Five rod ends on this robot, two of them on a spring balancer, each turn on a stub that stands out from a casting. Please design one stub for all of them; that makes 300 a year.

Heights are from the casting's machined pad. The pad has a 40 H7 bore, 24 deep, and six M8 threads, 20 deep, on a 72 circle. The rod's eye begins at 21. A shaft seal with a 35 mm lip runs between 23 and 30. Two 30206 bearings (bore 30) follow, their inner rings and spacer filling 32.25 to 68.25; they are to be pressed on and held endwise.

The balancer pulls sideways with up to 13.1 kN, centred 50 above the pad, while the eye rocks. The pads may be aluminium. Dust and splashes.

The stub is loaded in bending from one side, so its root sets the size. From the flange face to the middle of the bearings is 32.25 mm: 13.1 kN × 32.25 mm = 422 N m, or 100 MPa in the 35 mm diameter. That is modest for 42CrMo4 under a load that comes back every cycle.

The 35 mm part is also the seal's running surface. It steps down to 30.02, a press fit for the bearings, and the step locates the first inner ring. The journal ends 0.5 mm short of the last ring, so a plate on the M10 thread clamps the rings and not the stub.

The 96 mm flange is 18 thick and leaves 3 mm to the eye. A 20 mm spigot takes the side force. Tilting puts only about 3 kN in the worst M8 screw, which aluminium threads can hold. The heads are sunk 9 mm so that the eye passes over them.

Turned from bar, with the journal ground.

The model, in build123d:

```python
"""Trunnion. Z = 0 is the flange's outer face; the casting's pad lies at z = -18, so heights from the pad are 18 more."""

import collections
import math
from build123d import *

PITCH = {3: 0.5, 4: 0.7, 5: 0.8, 6: 1, 8: 1.25, 10: 1.5, 12: 1.75, 16: 2, 20: 2.5, 24: 3}
CLEARANCE = {3: 3.4, 4: 4.5, 5: 5.5, 6: 6.6, 8: 9, 10: 11, 12: 13.5, 16: 17.5, 20: 22}
COUNTERBORE = {6: 11, 8: 15, 10: 18, 12: 20, 16: 26, 20: 33}
TIGHT = 0.02  # bearing seats on trunnions and hubs are m6
SLIP = 0.04  # spigots are drawn this much under size, but made to h7, here 39.975 to 40.000; their seats are gauged to H7 on the machine


def polar(radius, angle):
    return radius * math.cos(math.radians(angle)), radius * math.sin(math.radians(angle))


def ring_of(circle, count, start=0):
    """Points of a bolt circle."""
    return [polar(circle / 2, start + 360 * k / count) for k in range(count)]


EYE_R = 48
EYE_FRONTS = (14.25, 50.25)
TRUNNION_FLANGE, TRUNNION_PILOT = 18, 40
TRUNNION_SCREWS = ring_of(72, 6)
Hole = collections.namedtuple("Hole", "steps lead pitch")
HOLE_TABLE = []


def contour(steps, side, chamfer):
    """Points (r, z) along stepped diameters (d, from, to), outside (side 1) or inside (-1), outer corners chamfered."""
    points = []
    for k, (d, low, high) in enumerate(steps):
        for z, other, inward in ((low, k - 1, 1), (high, k + 1, -1)):
            stands = d and (not 0 <= other < len(steps) or side * (d - steps[other][0]) > 3 * chamfer)
            corner = [(d / 2 - side * chamfer, z), (d / 2, z + inward * chamfer)] if stands and chamfer else [(d / 2, z)]
            points += corner[::inward]
    return points


def turned(outside, inside=None, chamfer=0.5):
    """The half section of a round piece about Z."""
    inside = inside or [(0, outside[0][1], outside[-1][2])]
    points = contour(outside, 1, chamfer) + contour(inside, -1, chamfer)[::-1]
    return Face(Wire.make_polygon([(r, 0, z) for r, z in points]))


def bore(*steps, lead=0, pitch=0):
    """A hole below z = 0: steps of (d, depth), a lead-in chamfer, and the pitch if its first step is a thread."""
    return Hole(steps, lead, pitch)


def tapped(d, depth, lead=0):
    return bore((d, depth), (d - PITCH[d], depth + 2 * PITCH[d]), lead=lead, pitch=PITCH[d])


def cap_port(wall):
    """M10 x 1 right through a cap."""
    return bore((10, wall), pitch=1)


def sunk(d, head, through, lead=0):
    return bore((COUNTERBORE[d], head), (CLEARANCE[d], through), lead=lead)


def hole_body(hole):
    points, depth = [(0, 0), (hole.steps[0][0] / 2 + hole.lead, 0)], hole.lead
    for d, deep in hole.steps:
        points += [(d / 2, -depth), (d / 2, -deep)][0 if depth else 1:]
        depth = deep
    return Solid.revolve(Face(Wire.make_polygon([(r, 0, z) for r, z in points + [(0, -depth)]])), 360, Axis.Z)


def cut(hole, place, points=((0, 0),)):
    """Makes the hole in the piece being built, at each point of that place, and enters it in the hole table."""
    HOLE_TABLE.append((hole, [place * Pos(*point) for point in points]))
    add([at * hole_body(hole) for at in HOLE_TABLE[-1][1]], mode=Mode.SUBTRACT)


JOURNAL = [(35, 0, EYE_FRONTS[0]), (30 + TIGHT, EYE_FRONTS[0], EYE_FRONTS[1] - 0.5)]
TRUNNION = ([(TRUNNION_PILOT - SLIP, -TRUNNION_FLANGE - 20, -TRUNNION_FLANGE), (2 * EYE_R, -TRUNNION_FLANGE, 0), *JOURNAL], None)
shape = TRUNNION
holes = TRUNNION_SCREWS
place = Pos(0, 0, 0)
tool = sunk(8, 9, TRUNNION_FLANGE)
thread = (10, 22)
port = 0

with BuildPart() as piece:
    revolve(turned(*shape), Axis.Z)
    if thread:
        cut(tapped(*thread, lead=0.5), Pos(0, 0, shape[0][-1][2]))
    if holes:
        cut(tool, place, holes)
    if port:
        cut(cap_port(port), Pos(0, 0, shape[0][-1][2]))

result = piece.part
```
